A linear axis is closed by a steel band, 89 wide and 0.1 thick, that must rise over the moving slide. One such part at each end of the slide lifts it and lays it down again: 3000 a year. x counts from the slide's middle, z from the axis's base.

- The band lies at z 106.5 from x 80 outward. It rises on bends of radius 105 and a 17 degree slope to 14.9 above that.
- Nothing may rub its outer face. Drawing it down takes 1.8 N; five magnets, 10 × 4, are available.
- The slide offers a ledge at z 111, from x 20 to 38, with M3 threads at x 27, y ±30.
- Beyond x 38 the slide's body lies below z 102.5, and a flange with its screws, below 100.5, ends at x 64.
- Below z 106.5 the part runs in an opening 75 wide.
- It slides under the band at 1 m/s, dry.

The band slides over this part for the axis's whole life without grease, so I choose acetal, which runs well on steel. At 3000 a year a mould pays, and it gives the ramp's curve for nothing.

The part is 72 wide, 1.5 clear of the opening on each side. It is a shell 2 thick, with three ribs of 1.2 under the ramp. A crown of radius 25 meets the arched band tangentially, so no edge scrapes it. From there the top follows the 17 degree slope and ends in a flatter nose round x 68, where the band comes down.

The five magnets sit in the nose, pressed from below into pockets of 9.8. About 1.5 of plastic stays over them, which keeps them close to the steel without touching it. I expect a pull of some 2.8 N; to be tested.

Counterbores sink the M3 heads below the ramp. The underside slopes from the ledge down to the nose and clears the flange.

The model, in OpenSCAD:

```openscad
// Strip deflector. A ramp on ribs that reaches from the slide's ledge down to the foot of the wave; x = 0 is the slide's middle, z = 0 the axis's base.

$fn = 96;
eps = 0.01;

PROFILE_H = 106.5;
BRIDGE_X = 20;
TERRACE_Z = 111;
WINDOW_X = 38;
LID_Z = 123;
DEFLECTOR_W = 72;
DEFLECTOR_T = 2;
DEFLECTOR_R = 25;
DEFLECTOR_RIB = 1.2;
DEFLECTOR_SCREW_X = 27;
DEFLECTOR_SCREW_Y = 30;
DEFLECTOR_FLOOR = 1.6;
NOSE_X = 68;
NOSE_L = 14;
NOSE_Z = 101.5;
DISC_D = 10;
DISC_TIGHT = 0.2;
DISC_TOP = 105.7;
DISC_YS = [for (k = [-2:2]) 14.5 * k];
STRIP_T = 0.1;
// the wave that the band takes up over the deflectors
LIFT = 14.9;
RAMP_R = 105;
RAMP_ANGLE = 17;
RAMP_STRAIGHT = (LIFT - (2 * RAMP_R + STRIP_T) * (1 - cos(RAMP_ANGLE))) / sin(RAMP_ANGLE);
WAVE_X = (2 * RAMP_R + STRIP_T) * sin(RAMP_ANGLE) + RAMP_STRAIGHT * cos(RAMP_ANGLE);
CLEARANCE = 3.4;  // M3
HEAD_D = 5.5;
SIDES = [1, -1];

CROWN_Z = PROFILE_H + LIFT - RAMP_R + sqrt(pow(RAMP_R - DEFLECTOR_R, 2) - pow(BRIDGE_X, 2));
NOSE_ANGLE = asin((WAVE_X - NOSE_X) / (RAMP_R + STRIP_T));
NOSE_TOP = PROFILE_H + (RAMP_R + STRIP_T) * (1 - cos(NOSE_ANGLE));
DEFLECTOR_HOLES = [for (s = SIDES) [DEFLECTOR_SCREW_X, s * DEFLECTOR_SCREW_Y]];

heel = NOSE_X - NOSE_L / 2;
height = LID_Z - NOSE_Z;

// An (x, z) profile, extruded to both sides of y = 0
module across() {
    rotate([90, 0, 0])
        linear_extrude(height = 2 * DEFLECTOR_W, center = true)
            children();
}

// What lies under the crown, the ramp and the nose, seen from the side.
module deflector_side(inset = 0) {
    r = DEFLECTOR_R - inset;
    steps = 12;
    crown = [for (i = [0:steps])
        let (a = 90 - RAMP_ANGLE * i / steps)
        [BRIDGE_X + r * cos(a), CROWN_Z + r * sin(a)]];
    end = crown[steps];
    nose_z = NOSE_TOP - inset;
    knee_x = (end[1] + end[0] * tan(RAMP_ANGLE) - nose_z - NOSE_X * tan(NOSE_ANGLE))
        / (tan(RAMP_ANGLE) - tan(NOSE_ANGLE));
    knee = [knee_x, nose_z - (knee_x - NOSE_X) * tan(NOSE_ANGLE)];
    tip = [NOSE_X + NOSE_L * cos(NOSE_ANGLE), nose_z - NOSE_L * sin(NOSE_ANGLE)];
    polygon(concat(crown, [knee, tip, [tip[0], CROWN_Z], [BRIDGE_X, CROWN_Z]]));
}

// A solid of revolution through (diameter, z).
module turned(steps) {
    rotate_extrude()
        polygon([for (s = steps) [s[0] / 2, s[1]]]);
}

// The deflector's outside, carried down to the level of its nose.
module deflector_envelope() {
    corner = 1;
    sink = HEAD_D + 0.6;
    hole = CLEARANCE;
    floor_z = TERRACE_Z + DEFLECTOR_FLOOR;
    difference() {
        intersection() {
            hull()
                for (x = [BRIDGE_X + 0.2 + corner, NOSE_X + NOSE_L / 2 - corner], s = SIDES)
                    translate([x, s * (DEFLECTOR_W / 2 - corner), NOSE_Z])
                        cylinder(r1 = corner, r2 = corner - height * tan(1), h = height);
            across() deflector_side();
        }
        // Counterbores keep the screw heads under the strip
        for (p = DEFLECTOR_HOLES)
            translate(p)
                turned([[0, TERRACE_Z - eps], [hole, TERRACE_Z - eps], [hole + 0.1, floor_z],
                        [sink, floor_z], [sink + 0.2, LID_Z], [0, LID_Z]]);
    }
}

// A bar along x from x = 0, its width changing from the bottom to the top
module drafted_bar(length, bottom, top) {
    rotate([90, 0, 90])
        linear_extrude(height = length)
            polygon([[-bottom / 2, 0], [bottom / 2, 0], [top / 2, height], [-top / 2, height]]);
}

// The hollow under the ramp, around the ribs, the disc pockets and the screw posts
module hollow() {
    draft = height * tan(0.6);
    inner_w = DEFLECTOR_W - 2 * DEFLECTOR_T;
    post_r = DISC_D / 2 + DEFLECTOR_RIB;
    intersection() {
        difference() {
            translate([0, 0, NOSE_Z - eps])
                drafted_bar(2 * NOSE_X, inner_w, inner_w - 2 * draft);
            translate([0, 0, NOSE_Z - 2 * eps]) {
                for (i = [1:3])
                    translate([0, DISC_YS[i], 0])
                        drafted_bar(NOSE_X, DEFLECTOR_RIB, DEFLECTOR_RIB + 2 * draft);
                for (y = DISC_YS)
                    translate([NOSE_X, y, 0])
                        cylinder(r1 = post_r, r2 = post_r + draft, h = height);
                for (p = DEFLECTOR_HOLES)
                    translate(p)
                        cylinder(r1 = 4.6, r2 = 5, h = height);
            }
        }
        across() deflector_side(DEFLECTOR_T);
    }
}

module deflector() {
    difference() {
        deflector_envelope();
        across()
            polygon([[BRIDGE_X, NOSE_Z - 1], [BRIDGE_X, TERRACE_Z], [WINDOW_X + 0.5, TERRACE_Z],
                     [heel, NOSE_Z], [heel, NOSE_Z - 1]]);
        hollow();
        for (y = DISC_YS)
            translate([NOSE_X, y, 0])
                turned([[0, NOSE_Z - eps], [DISC_D + 0.6, NOSE_Z - eps], [DISC_D + 0.6, NOSE_Z],
                        [DISC_D - DISC_TIGHT, NOSE_Z + 0.4], [DISC_D - DISC_TIGHT, DISC_TOP], [0, DISC_TOP]]);
    }
}

deflector();
```
